On a tracked robot's suspension arms, each spring strut ends in an eye, 24 mm wide, that hangs on a removable 25 mm pin. We need the fixed post that stands on the arm and holds that pin from one side only, because the other side must stay open for taking the strut out.

Datum is the middle of the eye, measured along the pin. The arm's face is 40 mm away, with a 25.4 mm hole for the post; arms are 20 or 25 mm thick. The pin reaches 32.3 mm from the datum toward the arm. An M10 screw runs through it and ends at 44.7 mm.

At full bump the strut pushes with 13.3 kN across the pin. The eye must be free to turn. Mud, water and rubble are normal. Eight per robot, 480 a year.

Held from one side, the post is a short cantilever. Its worst section is at the arm's face: 13.3 kN × 40 mm = 532 N·m. A 40 mm round there sees 85 MPa, well within S355, which also welds readily to the arm. But the 40 mm round ends at that face, so a 6 mm fillet weld all round the collar must take the moment into the arm; its throat sees about 90 MPa. Without it the 25 mm spigot, hollowed by the screw's thread, would see 356 MPa and yield.

It is turned from bar. A 25 mm spigot, 18 mm long, finds the arm's hole and ends 2 mm short of the far face of the thinner arms, which leaves room for a second weld. The 40 mm collar stands on the arm and ends 12.3 mm from the datum, 0.3 mm clear of the eye.

In its face is a 25 mm socket, 20 mm deep with a lead-in, so the pin bears on the socket's wall and the screw is not bent. Below it the M10 thread is 16 mm deep, of which the screw uses 12.4 mm. The hole is blind, with nearly 7 mm of steel left at the end, so no water comes in from behind.

The part in CadQuery (millimetres):

```python
"""Arm pin."""

import cadquery as cq

PITCH = 1.5  # ISO metric coarse thread, M10
ARM_X = 435
ARM_T = 20
ARM_FACE = ARM_X + ARM_T
DAMPER_X = 495
EYE_W = 24
PIN_D = 25
PIN_SOCKET = 20
LEAD_IN = 1

PIN_END = EYE_W / 2 + 0.3
root = ARM_FACE - DAMPER_X
spigot = 18

pin = (
    cq.Workplane("XY", origin=(0, 0, root - spigot))
    .circle(PIN_D / 2)
    .extrude(spigot)
    .faces("<Z")
    .edges()
    .chamfer(0.5)
)
collar = (
    cq.Workplane("XY", origin=(0, 0, root))
    .circle(40 / 2)
    .extrude(-PIN_END - root)
    .edges("%CIRCLE")
    .chamfer(0.5)
)
body = pin.union(collar)

# A bored seat with a lead-in.
body = body.faces(">Z").workplane(origin=(0, 0, 0)).hole(PIN_D, PIN_SOCKET)
body = body.faces(">Z").edges(cq.selectors.RadiusNthSelector(0)).chamfer(LEAD_IN)

# Blind tapped hole: the thread at its major diameter, and the tap drill two pitches deeper.
body = body.faces(">Z").workplane(origin=(0, 0, 0)).hole(10, PIN_SOCKET + 16)
body = body.faces(">Z").workplane(origin=(0, 0, 0)).hole(10 - PITCH, PIN_SOCKET + 16 + 2 * PITCH)

result = body
```
